A link is needed between a servo's crank and the sliding bar that it moves; one piece for the year.

Heights are from the bar's top face. The bar has an upright blind hole, 1.7 mm in diameter and 5.55 mm deep. Above the bar lies a roof, its top at 2.4 mm, with a slot 2.6 mm wide over the hole's path. The crank's arm has a 1.7 mm hole, countersunk at 90° to 2.3 mm at its underside, and lies between 5.0 and 7.3 mm. Near the locked position a hood covers the bar's end of the link, its underside at 4.5 mm.

With the lock shut, the two holes are 17.45 mm apart along the bar's travel and 4.42 mm across it. The crank turns 118°, so the link swings at both ends. The stalled servo pushes with 19 N when its crank is square to the link, and with more elsewhere. The link should need no fasteners of its own.

Both holes are upright and the link only swings between them, so a wire bent to a Z serves as link and as both pins. One leg goes up into the crank, the other down into the bar, and once both are in, it can't fall out.

The holes are √(17.45² + 4.42²) = 18.0 mm apart, which is the length between the legs. I use 1.5 mm wire: it turns freely in 1.7 mm and fits between roof and hood with 0.3 mm above and below. The upper leg is 4.5 mm and ends just above the arm; the lower is 9 mm and reaches the bottom of its hole.

At stall with the crank square to the link, 19 N enters at the middle of the crank's arm, 6.15 mm above the bar. There the hood doesn't hold the link down, so when the crank pulls, the lower leg may have to keep it from tipping and sees up to 19 x 6.15 / 0.33 = 354 MPa, which drawn 304 wire bears; a bar jammed near dead centre would load it more. The bends have a 2.25 mm radius, so the upper one ends 0.7 mm inside the arm, where the countersink clears it. Both ends are chamfered for threading in.

CAD program (build123d, mm):

```python
"""Push rod. A wire with one leg up into the crank and one down into the bar; its origin is at the corner below the crank, where the wire's straight middle lines would meet, 3.45 mm above the bar's top face."""

from build123d import *

PLAY = 0.3
PUSH_D = 1.5
PUSH_L = 18
PUSH_R = 2.25
PUSH_UP = 4.5
PUSH_DOWN = 9

with BuildPart() as rod:
    with BuildLine() as path:
        FilletPolyline((0, 0, PUSH_UP), (0, 0, 0), (0, PUSH_L, 0), (0, PUSH_L, -PUSH_DOWN), radius=PUSH_R)
    with BuildSketch(Plane.XY.offset(PUSH_UP)):
        Circle(PUSH_D / 2)
    sweep(path=path.line)
    chamfer(rod.faces().filter_by(GeomType.PLANE).edges(), PLAY)

result = rod.part
```
